Inside a welding robot's arm, bundles of leads twist as the joints turn. We need a holder that grips a bundle where the twisting length ends.

Take the mounting face as datum. The leads run square to it. Two M4 threads, 16 mm apart, lie on a line 44 mm from the axis of the large bundle (34 mm thick towards the threads, 35 mm wide) or 34 mm from that of the small one (14 × 14 mm). One part must serve both. A 7.6 mm wide cable tie goes round bundle and holder. It must sit within 30 mm of the face and not slide off when the leads pull.

Allow 50 N along the leads, away from the face. The air is dry workshop air with some grease about. We need 1,600 a year, four to a robot.

Both bundles leave the same distance from their surface to the screws: 44 − 17 and 34 − 7 are both 27 mm. So one L-shaped bracket fits both, with its upright flat against the leads and its holes 27 mm away.

It is 2 mm S235 sheet, laser cut, bent once at 2 mm inside radius and zinc plated. A moulded holder would need a tool for only 1,600 pieces a year.

The upright is 30 mm wide and 25 mm high. Between 12 and 21 mm above the face it narrows to a 10 mm neck, which leaves the 7.6 mm tie 1.4 mm of room. The full-width head above stops the tie sliding off.

With 50 N on the large bundle's axis, the screw line sees 50 × 44 = 2,200 N mm. Between the two 4.5 mm holes and the edges 21 mm of width remains, so the stress is 157 MPa, under the steel's 235.

The model, in FreeCAD:

```python
"""Tie bracket."""

import math
import FreeCAD as App
import Part
from FreeCAD import Vector

M4_CLEAR = 4.5
SHEET = 2
TIE_W, TIE_FOOT, TIE_HIGH, TIE_NECK, TIE_HOLES = 30, 33, 25, (10, 12, 21), [(27, -8), (27, 8)]  # the bracket; its neck's width, from and to


def folded(foot, high, t, radius):
    """The section of a sheet of thickness t, folded up at the origin, with that inside radius at the bend."""
    outer = radius + t

    def spot(x, z):
        return Vector(x, -TIE_W / 2, z)

    def bend(r):
        middle = outer - r * math.sqrt(0.5)
        return Part.Arc(spot(outer - r, outer), spot(middle, middle), spot(outer, outer - r)).toShape()

    return Part.Face(Part.Wire([
        Part.makeLine(spot(0, high), spot(0, outer)),  # the side of the leads
        bend(outer),
        Part.makeLine(spot(outer, 0), spot(foot, 0)),  # the underside
        Part.makeLine(spot(foot, 0), spot(foot, t)),
        Part.makeLine(spot(foot, t), spot(outer, t)),
        bend(radius),
        Part.makeLine(spot(t, outer), spot(t, high)),
        Part.makeLine(spot(t, high), spot(0, high)),
    ]))


neck, low, high = TIE_NECK
bracket = folded(TIE_FOOT, TIE_HIGH, SHEET, SHEET).extrude(Vector(0, TIE_W, 0))

cuts = []
for hand in (-1, 1):
    start = neck / 2 if hand > 0 else -TIE_W
    notch = Part.makeBox(SHEET + 2, TIE_W - neck / 2, high - low, Vector(-1, start, low))
    corners = [e for e in notch.Edges
               if abs(e.CenterOfMass.y - hand * neck / 2) < 1e-6 and abs(e.Length - (SHEET + 2)) < 1e-6]
    cuts.append(notch.makeFillet(1, corners))
for x, y in TIE_HOLES:
    cuts.append(Part.makeCylinder(M4_CLEAR / 2, SHEET + 2, Vector(x, y, -1)))

result = bracket.cut(cuts).removeSplitter()
Part.show(result)
```
